- Gives lift at axle height on each side of a pool cleaner; at least 230 cm3 displaced per side.
- Datum: chassis wall, midway between the two axles; x along the robot, y up, t outward.
- Space: from the wall to a cover panel's rim at t 40. Wheels of radius 73.6 mm turn about x ±96. The track's teeth pass at y ±65.9.
- The panel has four posts at x ±24, y ±52, which reach the wall. They are 7.4 mm across there and widen outward by 1 degree a side.
- Two panel clips, 12 mm wide, pass through to the wall at y ±30 and must stay free to flex.
- Depth to 3 m, for hours at a time; chlorine and salt.
- 120,000 a year.

Lift that lasts at 3 m needs closed cells, so this is closed-cell foam. It must be a stiff grade as well: the 0.3 bar at that depth can squeeze a soft one by over a fifth, to about 210 cm3, which is too little. With a compressive stress of at least 0.1 MPa at 10%, it loses at most about 9% and keeps 245 cm3. Creep comes on top, so samples must still displace 230 cm3 after hours at 0.3 bar before the grade is chosen. It is foamed in a two-part mould from a weighed charge, which also keeps the lift consistent.

The block fills the waisted space between the wheels: 96 mm long, 126 mm high and 40 mm deep, with a hollow of 76.8 mm radius toward each wheel. That leaves 3.2 mm to the wheels and 2.9 mm to the belt's teeth. It displaces about 270 cm3, or 2.6 N before its own weight. The shape is symmetrical about the axle line, so the lift acts there and one mould serves both sides.

Four holes, 0.2 mm smaller than the posts, hold the foam on the panel during assembly. Two slots of 14 x 5.5 mm leave the clips free. Sides and holes are drafted by 1 degree, so it leaves the mould without slides.

CAD program (FreeCAD, mm):

```python
"""Side float. Moulded closed-cell foam, pushed onto the side panel's posts and shut in behind it. At axle height it carries the robot without tipping it off a wall.

z is the brief's t: z = 0 lies on the chassis wall."""

import math
import FreeCAD as App
import Part
from FreeCAD import Vector

BOSS_DRAFT = 1
SIDES = (-1, 1)  # the two ways along x or y
WHEEL_X = 96
PANEL_ARC_R = 76.8
PANEL_T = (40, 47.5)
PANEL_POSTS = [(x, z) for x in (-24, 24) for z in (-52, 52)]
CLIP_Z, CLIP_W = 30, 12
POST_D, SIDE_FLOAT_HALF_H = 7.4, 63


def tapered(*wires):
    return Part.makeLoft(list(wires), True, True)


def frame(x0, x1, y0, y1, z, r=0.0):
    """A rectangle at height z. r: its corner radius."""
    if not r:
        return Part.makePolygon([Vector(x, y, z) for x, y in ((x0, y0), (x1, y0), (x1, y1), (x0, y1), (x0, y0))])
    k = r * (1 - math.sqrt(0.5))  # from a side to the middle of a corner's arc
    corners = [
        ((x1 - r, y0), (x1 - k, y0 + k), (x1, y0 + r)),
        ((x1, y1 - r), (x1 - k, y1 - k), (x1 - r, y1)),
        ((x0 + r, y1), (x0 + k, y1 - k), (x0, y1 - r)),
        ((x0, y0 + r), (x0 + k, y0 + k), (x0 + r, y0)),
    ]
    corners = [[Vector(x, y, z) for x, y in corner] for corner in corners]
    edges = []
    for i, corner in enumerate(corners):
        edges.append(Part.LineSegment(corners[i - 1][2], corner[0]).toShape())
        edges.append(Part.Arc(*corner).toShape())
    return Part.Wire(edges)


def block(x0, x1, y0, y1, z0, z1, r=0.0, draft=0.0):
    """A block of these sizes at z0 that narrows toward z1 by the draft."""
    (x0, x1), (y0, y1), less = sorted((x0, x1)), sorted((y0, y1)), abs(z1 - z0) * math.tan(math.radians(draft))
    smaller = r and r - less
    return tapered(frame(x0, x1, y0, y1, z0, r), frame(x0 + less, x1 - less, y0 + less, y1 - less, z1, smaller))


def peg(at, d, length, draft):
    """A pin or hole, d across where it starts, that narrows upward by the draft."""
    return Part.makeCone(d / 2, d / 2 - length * math.tan(math.radians(draft)), length, Vector(*at))


high = PANEL_T[0]
foam = block(-WHEEL_X / 2, WHEEL_X / 2, -SIDE_FLOAT_HALF_H, SIDE_FLOAT_HALF_H, 0, high, draft=BOSS_DRAFT)
# turned about z, so that each cone's seam stays outside the foam
arc = peg((WHEEL_X, 0, 0), 2 * PANEL_ARC_R, high, draft=-BOSS_DRAFT)
foam = foam.cut([arc, arc.rotated(Vector(0, 0, 0), Vector(0, 0, 1), 180)])
foam = foam.cut([peg((x, y, 0), POST_D - 0.2, high, draft=-BOSS_DRAFT) for x, y in PANEL_POSTS])
foam = foam.cut([block(-CLIP_W / 2 - 1, CLIP_W / 2 + 1, way * (CLIP_Z - 3.5), way * (CLIP_Z + 2), 0, high, 1, -BOSS_DRAFT) for way in SIDES])

result = foam
Part.show(result)
```
